- Frames a camera window in the end of a robot's plastic shell.
- Datum: the middle of the window, at the bezel's outer face.
- Shell: straight opening 88 x 42 with 4 mm corners, wall about 4 thick. The bezel goes in from outside.
- Pane: 66 x 32 x 2, put in from behind.
- Camera: three lenses in a row, 18 apart, their fronts 18.5 behind the datum and their centres 6 below it.
- Room behind the face: 15 mm.
- Load: knocks and wiping; dry halls.
- 3,000 a year.

A small frame that shows on the outside and is needed 3,000 times a year is a job for injection moulding. I choose ABS, which bonds well to the shell and the acrylic pane.

The outside is 87.5 x 41.5 mm, which leaves 0.25 mm a side in the opening. Bezel and opening are both moulded and can each be 0.2 mm off, so the room along the sides runs from 0.05 to 0.45 mm: every bezel goes in, and a gap-filling acrylic adhesive takes up the difference. With only 0.03 mm a side, many bezels would jam, and others would scrape off their adhesive. The frame is 7 mm deep, more than the shell's wall, which gives the bond its full height. A jig holds the bezel central, square and at its depth until the adhesive sets.

The front is 2.5 mm thick. Its opening flares from 56 x 22 mm at the pane to 60 x 26 mm at the face, so the edge cuts less into the view. The pane laps 5 mm behind it all round for its own bond.

The lenses sit low in the window: from their centres the view reaches about 17 degrees below level and 46 above. Behind the front, the pocket widens towards the back and releases from the mould.

CAD program (build123d, mm):

```python
"""Window bezel. Its face lies at z = 0 and looks down."""

import math
from build123d import *

DRAFT = 1
WINDOW = (88, 42)
FIT = 0.25  # room a side in the shell's opening, for moulding tolerance and adhesive
PANE = (66, 32, 2)
CUT = Mode.SUBTRACT
SLOPE = math.tan(math.radians(DRAFT))


def frustum(plane, size, length, slope=SLOPE, radius=2):
    """A rounded rectangle on the plane that narrows along the plane's normal."""
    wires = []
    for z in (0, length):
        face = Face.make_rect(size[0] - 2 * slope * z, size[1] - 2 * slope * z)
        wires.append(plane.offset(z) * face.fillet_2d(radius, face.vertices()).outer_wire())
    return Solid.make_loft(wires, ruled=True)


with BuildPart() as part:
    add(frustum(Plane.XY, (WINDOW[0] - 2 * FIT, WINDOW[1] - 2 * FIT), 7, SLOPE / 2, 4.3))
    add(frustum(Plane.XY.offset(2.5), (WINDOW[0] - 5, WINDOW[1] - 5), 5, -SLOPE), mode=CUT)
    add(frustum(Plane.XY, (PANE[0] - 6, PANE[1] - 6), 2.5, 0.8, 3), mode=CUT)

result = part.part
```
